- Joins a rover's rear wheel carrier to the two ball joints of its lower wishbone. 40 a year, for left and right.
- Datum: the first ball joint's stud. x runs along the car, y outward to the wheel.
- Carrier: an aluminium block with a flat underside, 84 mm wide about x = 0, from y = 43 to 86 mm. It has M8 threads at (±27, 64) and 6 mm dowels at (±27, 52), whose spacing varies slightly.
- First stud: M10, 16 mm long, at (0, 0), coming from below. A rubber boot hangs 8 mm above the level of the block's underside there.
- Second stud: M10, 28 mm long, at (75, 0), with free room above.
- Bump load: 1,400 N pulls the first stud away from the block.
- Mud and stones.

The plate hangs from its two screws, 64 mm from the first stud, so the bump bends it there with 1,400 x 64 = 90 N m. In 10 mm S355, with 58 mm of width left beside the screw holes, that gives 93 MPa. The plate levers on its far end at y = 82 mm, and each M8 screw sees 1,400 x 82 / 18 / 2 = 3.2 kN.

The boot decides how the first stud is held. Through a 10 mm plate it stands out 6 mm, too little for a full lock nut, and there is no room for a longer one. So the plate itself is tapped M10, and a thin nut locks the stud. The second stud has room and goes through a plain 10.2 mm hole.

The outline is laser-cut: a broad seat with a nose that reaches out to x = 88 mm. One dowel hole is reamed and locates the plate. The other is a slot, 7 x 6.03 mm, which only stops it turning, so the dowels' spacing doesn't matter. Turned over, the plate fits the other side.

CAD program (OpenSCAD, mm):

```openscad
// Toe plate.

$fn = 96;

CLEAR_M8 = 9;  // clearance hole, ISO 273
AXLE_X = 450;
TOE_X = 525;  // second ball joint of the rear lower wishbone
BALL_STUD = 10;
STUD_HOLE = 10.2;
BLOCK_W = 84;
BLOCK_V = [43, 86];
PLATE_T = 10;
PLATE_NOSE = 13;
PLATE_SCREWS = [[-27, 64], [27, 64]];
PLATE_DOWELS = [[-27, 52], [27, 52]];
DOWEL = 6;
DOWEL_SLOT = [7, DOWEL + 0.03];  // long, wide: a plate or cover is located by its first dowel, and only clocked by its second

SEAT_U = BLOCK_W / 2 - 4;
SEAT_V = [BLOCK_V[0] - 1, BLOCK_V[1] - 4];
TOE_U = TOE_X - AXLE_X;
n = PLATE_NOSE;

// (a, b, corner radius), counterclockwise
PLATE_SEAT = [
    [SEAT_U, SEAT_V[1], 6],
    [-SEAT_U, SEAT_V[1], 6],
    [-SEAT_U, SEAT_V[0], 10],
    [-n, -n, 14]
];
TOE_NOSE = [
    [TOE_U + n, -n, 11],
    [TOE_U + n, n, 11],
    [SEAT_U, 28, 12]
];

function xy(p) = [p[0], p[1]];
function unit(v) = v / norm(v);

// Points of the arc that rounds corner q between its neighbours p and s.
function corner_arc(p, q, s, r, steps = 32) =
    let (
        u = unit(p - q),
        v = unit(s - q),
        half = acos(u * v) / 2,
        centre = q + unit(u + v) * r / sin(half),
        start = q + u * r / tan(half) - centre,
        a0 = atan2(start[1], start[0]),
        turn = sign(u[1] * v[0] - u[0] * v[1]) * (180 - 2 * half)
    )
    [for (i = [0 : steps])
        let (a = a0 + turn * i / steps)
        centre + r * [cos(a), sin(a)]];

// A polygon through (a, b, corner radius).
module outline(points) {
    count = len(points);
    polygon([
        for (i = [0 : count - 1])
            each corner_arc(
                xy(points[(i + count - 1) % count]),
                xy(points[i]),
                xy(points[(i + 1) % count]),
                points[i][2]
            )
    ]);
}

module holes(d, at = [[0, 0]]) {
    for (p = at)
        translate(p) circle(d = d);
}

// A slot for the second dowel of a pair, in line with the first.
module dowel_slot(pair) {
    along = pair[1] - pair[0];
    shift = (DOWEL_SLOT[0] - DOWEL_SLOT[1]) / 2;
    translate(pair[1])
        rotate(atan2(along[1], along[0]))
            hull()
                for (x = [-shift, shift])
                    translate([x, 0]) circle(d = DOWEL_SLOT[1]);
}

// A flat piece about its middle plane.
linear_extrude(height = PLATE_T, center = true)
    difference() {
        outline(concat(PLATE_SEAT, TOE_NOSE));
        holes(CLEAR_M8, PLATE_SCREWS);
        holes(DOWEL, [PLATE_DOWELS[0]]);
        holes(BALL_STUD);
        holes(STUD_HOLE, [[TOE_U, 0]]);
        dowel_slot(PLATE_DOWELS);
    }
```
